- The hollow hub on which a robot's wrist tilts; it turns ±190° in oil.
- Stations run along the tilt axis from the wrist centre.
- Tilting housing: face at 49, bore 74, six M4 screws on a 98 mm circle and a 4 mm dowel on a 96 mm circle, all at the corners of an octagon 100 across flats.
- Fixed housing: starts at 56. Its lip seal runs on 64 mm, between 57 and 62.
- Crossed-roller bearing, 60 × 76 × 8, from 64 to 72.
- Ring gear: 42 mm bore, end face at 71, eight M4 screws on a 52 mm circle. Its shoulder at 72.5 clamps the bearing's inner ring through a 0.5 mm shim.
- Inside: a cross shaft on two tapered roller bearings, 20 × 37 × 12, back to back, between 44 and 76.
- Peak torque 80 N m. 1,500 a year.

Seal, main bearing and cross shaft all have to run true to one axis, so the hub is one turned piece of C45. Its outer bearing seat and seal track are ground in one holding.

From the wrist outward, a short spigot centres the tilting housing. Next comes a 6 mm flange, milled to the housing's octagon, which ends at 55 and clears the fixed housing by 1 mm. Then follow the 64 mm seal track, the 60 mm bearing seat and the 42 mm pilot for the ring gear.

The hub goes through the lip seal nose first and from the seal's back, so the seal track's leading edge, at 64, has a polished 0.6 mm radius. A 0.3 mm chamfer has corners that can nick the lip, and is kept to the hub's other turned edges, which don't touch it. The radius still leaves 1.4 mm of the 2 mm shoulder behind the bearing.

The bearing seat ends at 70.4, 0.6 mm short of the gear's face. So the gear pulls down on the shim and the bearing ring, and not on the hub.

Inside, an 8 mm shoulder with a 33 mm bore separates the two 37 mm bearing seats. Each tapered bearing backs onto one side of it.

At 80 N m the eight M4 screws share 80 / 0.026 = 3.1 kN, under 400 N each, which clamping friction carries.

CAD program (CadQuery, mm):

```python
"""J5 hub."""

from math import cos, pi, radians, tan
import cadquery as cq

PILOT_PLAY, MILLED_PILOT_PLAY = 0.04, 0.12  # off the diameter of a spigot
PRESS = 0.02  # interference of a pressed ring; half of it on a small journal
DRAW = 0.6  # the gap between two pieces that clamp a bearing with its shim; the thinnest shim leaves two thirds of it
LIP_RADIUS = 0.6  # polished, on an edge that enters a lip seal from its back
DRILL_POINT = 140
CHAMFER = 0.3

WRIST_BORE = 60  # crossed-roller bearing 60 x 76 x 8
CROSS_OUTSIDE, CROSS_WIDTH = 37, 12  # tapered roller bearing 32904, 20 x 37 x 12
SEAL_D = 64
FOREARM_HALF = 50
HUB_BACK, HUB_FACE, HUB_NOSE, CROSS_SEAT = 44, 49, 76, CROSS_OUTSIDE - PRESS
FLANGE_TOP, SEAL_END = 55, 64
HUB_SPIGOT = 74
HUB_BORE = 33
J5_RING_PILOT = 42
J5_RING_END = 71
RING_SEAT = J5_RING_END - DRAW
FLANGE = FLANGE_TOP - HUB_FACE

# the octagonal flange, with its spigot below and the turned steps above
hub = (
    cq.Workplane("XY", origin=(0, 0, HUB_FACE))
    .transformed(rotate=(0, 0, 22.5))
    .polygon(8, 2 * FOREARM_HALF / cos(pi / 8))
    .extrude(FLANGE)
    .edges("|Z").fillet(8)
    .faces("<Z").workplane()
    .circle((HUB_SPIGOT - MILLED_PILOT_PLAY) / 2).extrude(HUB_FACE - HUB_BACK)
    .faces(">Z").workplane()
    .circle(SEAL_D / 2).extrude(SEAL_END - FLANGE_TOP)
    .faces(">Z").edges().fillet(LIP_RADIUS)
    .faces(">Z").workplane()
    .circle(WRIST_BORE / 2).extrude(RING_SEAT - SEAL_END)
    .faces(">Z").edges().chamfer(CHAMFER)
    .faces(">Z").workplane()
    .circle((J5_RING_PILOT - PILOT_PLAY) / 2).extrude(HUB_NOSE - RING_SEAT)
)

# the bore, with a bearing seat at each end
hub = (
    hub.faces(">Z").workplane().cboreHole(HUB_BORE, CROSS_SEAT, CROSS_WIDTH)
    .faces("<Z").workplane().hole(CROSS_SEAT, CROSS_WIDTH)
    .faces("<Z or >Z").edges().chamfer(CHAMFER)
    .edges("%CIRCLE").filter(lambda e: abs(e.radius() - HUB_BORE / 2) < 0.01)
    .chamfer(CHAMFER)
)

# ring gear screws: M4, 9 deep
thread, pilot, depth, drill_depth = 4 / 2, 3.3 / 2, 9, 9 + 2 * 0.7
tap = (
    cq.Workplane("XZ")
    .polyline([
        (0, 0),
        (0, -drill_depth - pilot / tan(radians(DRILL_POINT / 2))),
        (pilot, -drill_depth),
        (pilot, -depth),
        (thread, -depth),
        (thread, 0),
    ])
    .close()
    .revolve(360, (0, 0), (0, 1))
    .val()
)
ring_screws = (
    cq.Workplane("XY", origin=(0, 0, RING_SEAT))
    .polarArray(52 / 2, 22.5, 360, 8)
    .eachpoint(lambda loc: tap.moved(loc))
)

# tilting housing screws: M4, through the flange
flange_face = cq.Workplane("XY", origin=(0, 0, HUB_FACE))
tilt_screws = flange_face.polarArray(49, 67.5, 225, 6).circle(4 / 2).extrude(FLANGE)

# dowel: reamed for half its length, drilled through
dowel_at = [(48 * cos(radians(22.5)), 48 * cos(radians(67.5)))]
dowel = (
    flange_face.pushPoints(dowel_at).circle(4 / 2).extrude(10 / 2)
    .union(flange_face.pushPoints(dowel_at).circle(3.8 / 2).extrude(FLANGE))
)

result = hub.cut(ring_screws).cut(tilt_screws).cut(dowel)
```
